Our actuator reads its output angle from a magnetic code ring, 45 × 28 × 1.5, on the tail of a slow centre tube (75 rpm). Please design the hub between them, 300 a year.

Stations in mm from the tube's shoulder, which stops the hub; behind it the tube is 20.01 across. The code ring's front must lie at 1.2 within 0.03. The reader's chips stand at 3.2. Their board, from 4.2 to 5.8, has a 27.5 opening that the hub passes through. A ball bearing 20 × 27 × 4 follows at 6 and rests on the hub; its inner ring is 22.5 outside and its outer ring stands still.

A fast rotor surrounds the ring, with a bore of 47 and a floor at −0.8. To change the gear, hub and bearing must be pulled off rearward together, once the board is out.

One small turned piece does three jobs: it carries the ring, spaces the bearing and gives a puller something to hold. It is stainless 430, which is magnetic and so backs the ring's poles.

The 45 mm flange is 1.2 mm thick and sets the ring's height directly from the tube's shoulder. It leaves 1 mm to the fast rotor all round. A 27.9 mm collar centres the ring, with room for adhesive.

Behind it the neck drops to 26 mm, 0.75 mm clear of the board's opening. The last 0.5 mm is only 22 mm across, so it touches the bearing's inner ring and not the outer.

A groove 1.5 mm wide and 23 mm across takes the puller, which draws the bearing off ahead of the hub. It leaves a 1.5 mm wall over the bore. The bore is ground for 0.02 mm of interference, enough for a part that carries almost no torque.

The model, in CadQuery:

```python
"""Output encoder hub."""

import cadquery as cq

BEARING_PRESS = 0.01  # k5 seat
BOND = 0.1  # room for adhesive, on the diameter
EDGE = 0.3  # broken edge
LEAD = 0.5  # length of the nose that meets the bearing
CODE_T = 1.5
OUTPUT_CODE_D = 45
OUTPUT_CODE_BORE = 28
OUTPUT_HUB_T, OUTPUT_HUB_L, OUTPUT_HUB_NECK_D, OUTPUT_HUB_NOSE_D, OUTPUT_HUB_PRESS = 1.2, 6, 26, 22, 0.02  # its length sets the tail bearing's place
PULLER_GROOVE_D, PULLER_GROOVE_W = 23, 1.5  # draws the hub and the tail bearing off, for a change of gear
SLEEVE_TAIL_D = 20
TAIL_JOURNAL_D, PULLER_GROOVE_Z = SLEEVE_TAIL_D + BEARING_PRESS, OUTPUT_HUB_T + CODE_T
OUTPUT_HUB_BORE = TAIL_JOURNAL_D - OUTPUT_HUB_PRESS

# flange
hub = cq.Workplane("XY").circle(OUTPUT_CODE_D / 2).extrude(OUTPUT_HUB_T).edges("%CIRCLE").chamfer(EDGE)

# seat of the code disc
hub = (
    hub.faces(">Z").workplane()
    .circle((OUTPUT_CODE_BORE - BOND) / 2).extrude(CODE_T)
    .faces(">Z").edges().chamfer(EDGE)
)

# puller groove, and the neck above it
hub = (
    hub.faces(">Z").workplane()
    .circle(PULLER_GROOVE_D / 2).extrude(PULLER_GROOVE_W)
    .faces(">Z").workplane()
    .circle(OUTPUT_HUB_NECK_D / 2).extrude(OUTPUT_HUB_L - LEAD - PULLER_GROOVE_Z - PULLER_GROOVE_W)
    .faces(">Z").edges().chamfer(EDGE)
)

# nose
hub = hub.faces(">Z").workplane().circle(OUTPUT_HUB_NOSE_D / 2).extrude(LEAD)

# bore, broken at both ends
hub = (
    hub.faces(">Z").workplane()
    .hole(OUTPUT_HUB_BORE)
    .edges(cq.selectors.RadiusNthSelector(0)).chamfer(EDGE)
)

result = hub
```
